This tube collects the filtrate under the hanging insert of a single-use centrifugal filter, and its captive closure seals the insert's mouth for the spin and the tube's own for storage; 2 million are needed a year. Measured from its rim, it is 39 to 40.6 mm long, hangs in an 11.0 mm rotor hole by a flange 13 × 1.2 mm, and takes an insert with a 9.2 mm pilot, a 10.8 mm step resting on the rim with 150 N, a foot 8.3 mm across 19.2 mm down, and a 9.4 mm mouth 4.8 mm up. At 10,000 × g the flange carries 216 N; the tube must keep 750 µL of water or acetonitrile, tilted 45°, off the foot, store 1.8 mL, weigh little, show volumes, take handwriting and close with at most 35 N.

Polypropylene withstands acetonitrile and can fold as a living hinge, so tube, strap and cap are one injection moulding, made with the cap open.

The bore is 9.4 mm: it clears the pilot by 0.1 mm a side and equals the insert's mouth, so one plug seals both. The plug's lip is 9.55 mm. Its flare is 0.53 mm deep a side, which needs two slides in the tool.

The cap's centre lies 22.2 mm from the tube's, which leaves 9.6 mm of free strap. A half loop up to the insert's mouth takes about 8.3 mm. The hinge is 0.3 mm thick, the arms 0.5.

A short cone of 4.7 mm keeps 1.07 mL below the foot, so 750 µL stands 5.0 mm under it; a 45° surface needs 4.0. The wall is 0.65 mm to save mass, with 0.5° of draft. A band of 10.8 mm guides the tube in its hole. The flange's root is the most stressed place, but the rotor fixes its size.

The part in CadQuery (millimetres):

```python
"""Receiver. Tube, strap and cap in one moulding. Origin: the middle of the rim."""

import math
import cadquery as cq

MOUTH_D = 9.4
LEAD_IN_W, LEAD_IN_H = 0.1, 0.5
FLANGE_D = 13
EDGE_R, ROOT_R = 0.25, 0.2
DRAFT = 0.5  # the receiver's straight wall tapers by this
TUBE_L = 39.5
FLANGE_T, FLANGE_STEP_D, FLANGE_STEP_H = 1.2, 12.3, 0.5
BAND_D, BAND_L, NECK_L = 10.8, 3, 3.6
TUBE_D = 10.6
TUBE_WALL = 0.65
CONE_L, CONE_ANGLE, TIP_R = 4.7, 37, 2.2
PATCH_L, PATCH_ARC, PATCH_T = 17, 100, 0.05
MARKS_UL = (500, 1000, 1500)
MARK_ARC, MARK_H, MARK_DEPTH = 45, 0.5, 0.05
CAP_X = 22.2
STRAP_W, STRAP_T = 2.8, 0.5
HINGE_L, HINGE_W, HINGE_T, HINGE_CORNER_R = 3.8, 4.6, 0.3, 0.5
CAP_D, CAP_T, CAP_EDGE_R = 12.2, 1.3, 0.4
TAB_REACH, TAB_W, TAB_ANGLE, TAB_R, TAB_BLEND_R = 9.5, 4.4, 20, 1.8, 8
RIDGE_L, RIDGE_H = 2.2, 0.25
CAP_RIM_W, PANEL_D, DIMPLE_D, RECESS_STEP = 1.1, 8.2, 3, 0.1
PLUG_D, PLUG_L, FLARE_FROM, FLARE_TO = 8.5, 3.1, 1.1, 2.4
LIP_D = MOUTH_D + 0.15  # shuts with about 25 N
LIP_LAND, NOSE_W, NOSE_FLAT = 0.2, 0.35, 0.25
PLUG_WALL = 0.55


def tan(degrees):
    return math.tan(math.radians(degrees))


def mouth(rim, depth):
    """Lead-in and sealing bore, from the rim down."""
    return [(MOUTH_D / 2 + LEAD_IN_W, rim), (MOUTH_D / 2, rim - LEAD_IN_H), (MOUTH_D / 2, rim - depth)]


def tube_r(z):
    """The receiver's outside radius at z."""
    return TUBE_D / 2 + (z + NECK_L) * tan(DRAFT)


def cone(wall):
    """The receiver's cone from its shoulder to the axis, so far inside its outer face."""
    top, bottom = CONE_L - TUBE_L + wall * tan(CONE_ANGLE / 2), wall - TUBE_L
    radius = tube_r(top) - wall
    return [(radius, top), (radius - (top - bottom) * tan(CONE_ANGLE), bottom), (0, bottom)]


def level(microlitres):
    """Where so much liquid stands in the receiver."""
    (big, top), (small, bottom), _ = cone(TUBE_WALL)
    in_cone = math.pi * (top - bottom) * (big**2 + big * small + small**2) / 3
    radius = (big**3 + 3 * (microlitres - in_cone) * tan(DRAFT) / math.pi) ** (1 / 3)
    return top + (radius - big) / tan(DRAFT)


def revolved(points, arc=360, start=0):
    """A profile of (radius, z) points, turned about the z axis from the start angle."""
    return (
        cq.Workplane("XZ")
        .polyline(points)
        .close()
        .revolve(arc, (0, 0, 0), (0, 1, 0))
        .rotate((0, 0, 0), (0, 0, 1), start)
    )


def plate(inset=0):
    """The cap's pear-shaped outline, so far inside its edge."""
    reach = TAB_REACH - inset
    base = TAB_W / 2 + TAB_REACH * tan(TAB_ANGLE) - inset / math.cos(math.radians(TAB_ANGLE))
    tip = base - reach * tan(TAB_ANGLE)
    return (
        cq.Sketch()
        .circle(CAP_D / 2 - inset)
        .polygon([(0, -base), (0, base), (-reach, tip), (-reach, -tip), (0, -base)])
        .clean()
        .vertices("<X")
        .fillet(TAB_R - inset)
        .reset()
        .vertices(cq.selectors.BoxSelector((-CAP_D / 2, -CAP_D, -1), (0, CAP_D, 1)))
        .fillet(TAB_BLEND_R + inset)
        .reset()
    )


def cap():
    """The receiver's cap, plug upward. Origin: the middle of the face that stops on the rim."""
    # Pear-shaped plate with the thumb tab
    body = cq.Workplane().placeSketch(plate()).extrude(-CAP_T).faces("<Z").edges().fillet(CAP_EDGE_R)

    # Ridge for the thumb
    ridge_end = (
        cq.Workplane(origin=(-TAB_REACH, 0, 0))
        .box(RIDGE_L, CAP_D, CAP_T, centered=(False, True, False))
    )
    body = body.union(cq.Workplane().placeSketch(plate()).extrude(RIDGE_H).intersect(ridge_end))

    # Outer face: a rim, a round panel and a thin spot in the middle
    outer_face = cq.Workplane(origin=(0, 0, -CAP_T))
    body = body.cut(outer_face.placeSketch(plate(CAP_RIM_W)).extrude(RECESS_STEP))
    for steps, d in ((2, PANEL_D), (3, DIMPLE_D)):
        body = body.cut(cq.Workplane(origin=(0, 0, -CAP_T)).circle(d / 2).extrude(steps * RECESS_STEP))

    # Hollow plug, flared to its sealing lip
    root, lip = PLUG_D / 2, LIP_D / 2
    plug = revolved([
        (root, 0), (root, FLARE_FROM), (lip, FLARE_TO), (lip, FLARE_TO + LIP_LAND), (lip - NOSE_W, PLUG_L),
        (lip - NOSE_W - NOSE_FLAT, PLUG_L), (root - PLUG_WALL, FLARE_FROM), (root - PLUG_WALL, 0),
    ])
    plug_roots = cq.selectors.BoxSelector((-lip, -lip, -0.05), (lip, lip, 0.05), boundingbox=True)
    return body.union(plug).edges(plug_roots).fillet(ROOT_R)


inside, outside, step_z = cone(TUBE_WALL), cone(0), FLANGE_STEP_H - FLANGE_T
flange_edge, step_edge, band_root = (FLANGE_D / 2, step_z), (FLANGE_STEP_D / 2, -FLANGE_T), (BAND_D / 2, -FLANGE_T)

# Tube
profile = [
    *mouth(0, PLUG_L), (TUBE_D / 2 - TUBE_WALL, -NECK_L), *inside, *outside[::-1], (TUBE_D / 2, -NECK_L), (BAND_D / 2, -BAND_L),
    band_root, step_edge, (FLANGE_STEP_D / 2, step_z), flange_edge, (FLANGE_D / 2, 0),
]
wall = cq.Sketch().polygon([*profile, profile[0]])
for corner, radius in (
    (flange_edge, EDGE_R),
    (step_edge, EDGE_R),
    (inside[0], EDGE_R),
    (outside[0], EDGE_R),
    (band_root, ROOT_R),
    (outside[1], TIP_R),
    (inside[1], TIP_R - TUBE_WALL),
):
    wall = wall.reset().vertices(cq.selectors.NearestToPointSelector((*corner, 0))).fillet(radius)
part = cq.Workplane("XZ").placeSketch(wall.reset()).revolve(360, (0, 0, 0), (0, 1, 0))

# Writing patch: a frosted texture in the mould, drawn as a thin pad
patch = revolved(
    [
        (tube_r(-PATCH_L) - PATCH_T, -PATCH_L), (tube_r(-PATCH_L) + PATCH_T, -PATCH_L),
        (tube_r(-BAND_L) + PATCH_T, -BAND_L), (tube_r(-BAND_L) - PATCH_T, -BAND_L),
    ],
    PATCH_ARC,
    -90 - PATCH_ARC / 2,
)
part = part.union(patch)

# Volume marks on the far side: a sharp edge to read by, and a ramp below it for the cavity's steel to slide off
for z in map(level, MARKS_UL):
    r = tube_r(z)
    mark = [(r - MARK_DEPTH, z), (r + MARK_DEPTH, z - 2 * MARK_H), (r + MARK_DEPTH, z)]
    part = part.cut(revolved(mark, MARK_ARC, 90 - MARK_ARC / 2))

# Strap: two arms with a wide living hinge between their undersides
arms = (
    cq.Workplane()
    .box(CAP_X - BAND_D, STRAP_W, STRAP_T)
    .cut(cq.Workplane().box(HINGE_L - 2 * HINGE_CORNER_R, STRAP_W, STRAP_T))
    .translate((-CAP_X / 2, 0, -STRAP_T / 2))
)
hinge = (
    cq.Workplane()
    .box(HINGE_L, HINGE_W, HINGE_T, centered=(True, True, False))
    .edges("|Z")
    .fillet(HINGE_CORNER_R)
    .translate((-CAP_X / 2, 0, -STRAP_T))
)
hinge_top = cq.selectors.BoxSelector(
    (-CAP_X / 2 - HINGE_L / 2, -STRAP_W / 2, HINGE_T - STRAP_T - 0.1),
    (-CAP_X / 2 + HINGE_L / 2, STRAP_W / 2, HINGE_T - STRAP_T + 0.1),
)
part = part.union(arms).union(hinge).edges("|Y").edges(hinge_top).fillet(HINGE_T / 2)

result = part.union(cap().translate((-CAP_X, 0, 0)))
```
